An outdoor transformer substation stands over an open cable pit. Its transformer holds 410 litres of oil, and a bund below must catch all of it if the tank leaks.

- Hold at least 410 litres with the base level; nothing may seep into the pit.
- It fits between two cross-bearers whose webs stand 1500 mm apart, and between the flange tips of the two side channels, 2570 mm apart. It is carried by the bearers.
- Heights from the ground: the base's underside is at 0. The transformer's rails and the gratings lie at 119 mm on the bearers, so the bund carries only oil, about 360 kg.
- Rain, condensation and oil at up to 40 °C ambient.
- 200 a year.

The area is given, so depth decides the capacity. I use nearly all the height: the tray runs from 3 mm above the ground to the underside of the rails at 119 mm. Inside, that leaves 1.490 x 2.560 x 0.113 m = 431 litres.

It is one sheet of 3 mm S235, laser cut, with four walls folded up at 5 mm inside radius. Folding leaves only the four corners to close, each 116 mm high. A tray built from separate plates would also need about 8.1 m of oil-tight weld round its floor. It is welded to both bearers and painted with the base.

The corners can't be closed by a seam alone. Each wall stops 8 mm short of the corner, which leaves a gap of 7 mm from floor to rim, and the oil would run into the pit. So each corner has a square bar of S235, 8 x 8 x 116 mm, that fills this notch. It is welded oil tight from inside to both walls and round the bends at its foot.

The spare is small. 410 litres stand 107.5 mm deep, which leaves 5.5 mm to the rim. A tilt of 11 mm over the 2.56 m length would bring the oil to the edge, so the base must be set level.

The tray is a little smaller than its opening of 1500 x 2570 mm, as with no play a folded tray won't go into a welded frame. It is 1496 x 2566 mm outside, 2 mm clear on each side; the welds to the bearers bridge that gap. The play costs 2 litres.

CAD program (build123d, mm):

```python
"""Bund. A square bar closes each corner, welded in oil tight from inside."""

from build123d import *

def about(size, middle=0):
    return middle - size / 2, middle + size / 2


WIDTH = 2700
BEND_RADIUS, WIDE_RADIUS = 3, 5  # inside, of panels and of the longest folds
BASE, BASE_FLANGE, BASE_T = 125, 65, 6  # channel 125 x 65 x 6
DECK = BASE - BASE_T
INNER_Y = WIDTH / 2 - BASE_FLANGE
BUND_X = (-1060, 440)
PLAY = 2  # on each side, so that the tray goes into the welded base
SIZE = BUND_X[1] - BUND_X[0] - 2 * PLAY, 2 * INNER_Y - 2 * PLAY  # outside
CORNER_BAR = WIDE_RADIUS + 3  # square; fills the notch between two folded walls


def push(sketch, axis, span, mode=Mode.ADD, at=Location()):
    """Extrudes a sketch over a span."""
    plane = {"X": Plane.YZ.offset(min(span)), "Y": Plane.XZ.offset(-max(span)), "Z": Plane.XY.offset(min(span))}[axis]
    plane = Plane(at * plane.location)
    extrude(plane * sketch, amount=abs(span[1] - span[0]), dir=plane.z_dir, mode=mode)


def bent(points, t, axis, span, radius=None, at=Location()):
    """A bent strip. One face follows the points; the metal lies to their left, or to their right if t is negative. Inside radius: one thickness."""
    points, radius = [Vector(p) for p in points], radius or abs(t)
    ways = [(b - a).normalized() for a, b in zip(points, points[1:])]
    lefts = [Vector(-way.Y, way.X) for way in ways]
    edges = [Edge.make_line(points[k], points[k] + lefts[k] * t) for k in (0, -1)]
    for off in (0, t):
        last = points[0] + lefts[0] * off
        for corner, a, b in zip(points[1:], lefts, lefts[1:]):
            reach = max(t, 0) + radius if a.cross(b).Z > 0 else min(t, 0) - radius
            centre = corner + (a + b) * (reach / (1 + a.dot(b)))
            arc = [centre + left * (off - reach) for left in (a, (a + b).normalized(), b)]
            edges += [Edge.make_line(last, arc[0]), Edge.make_three_point_arc(*arc)]
            last = arc[2]
        edges.append(Edge.make_line(last, points[-1] + lefts[-1] * off))
    push(Face(Wire(edges)), axis, span, at=at)


def tray(x, y, z, t, web, without="", radius=BEND_RADIUS):
    """A folded tray within outside spans: its web on one side ("-Y"), a flange on each side round it but those left out ("+Z -Z")."""
    box, deep, radius = dict(zip("XYZ", map(sorted, (x, y, z)))), web[1], max(radius, t)
    face, tip = box[deep] if web[0] == "-" else box[deep][::-1]
    first, second = [axis for axis in "XYZ" if axis != deep]
    for across, along in ((first, second), (second, first)):
        low, high = box[across]
        points = [(low, tip)] * ("-" + across not in without) + [(low, face), (high, face)] + [(high, tip)] * ("+" + across not in without)
        span = box[along][0] + (radius + t) * ("-" + along not in without), box[along][1] - (radius + t) * ("+" + along not in without)
        side = t if tip > face else -t
        if across > deep:
            points, side = [p[::-1] for p in points], -side
        bent(points, side, along, span, radius)


with BuildPart() as p:
    tray(about(SIZE[0]), about(SIZE[1]), (3, DECK), 3, "-Z", radius=WIDE_RADIUS)
    with Locations(*[(x, y, (3 + DECK) / 2) for x in about(SIZE[0] - CORNER_BAR) for y in about(SIZE[1] - CORNER_BAR)]):
        Box(CORNER_BAR, CORNER_BAR, DECK - 3)

result = p.part
```
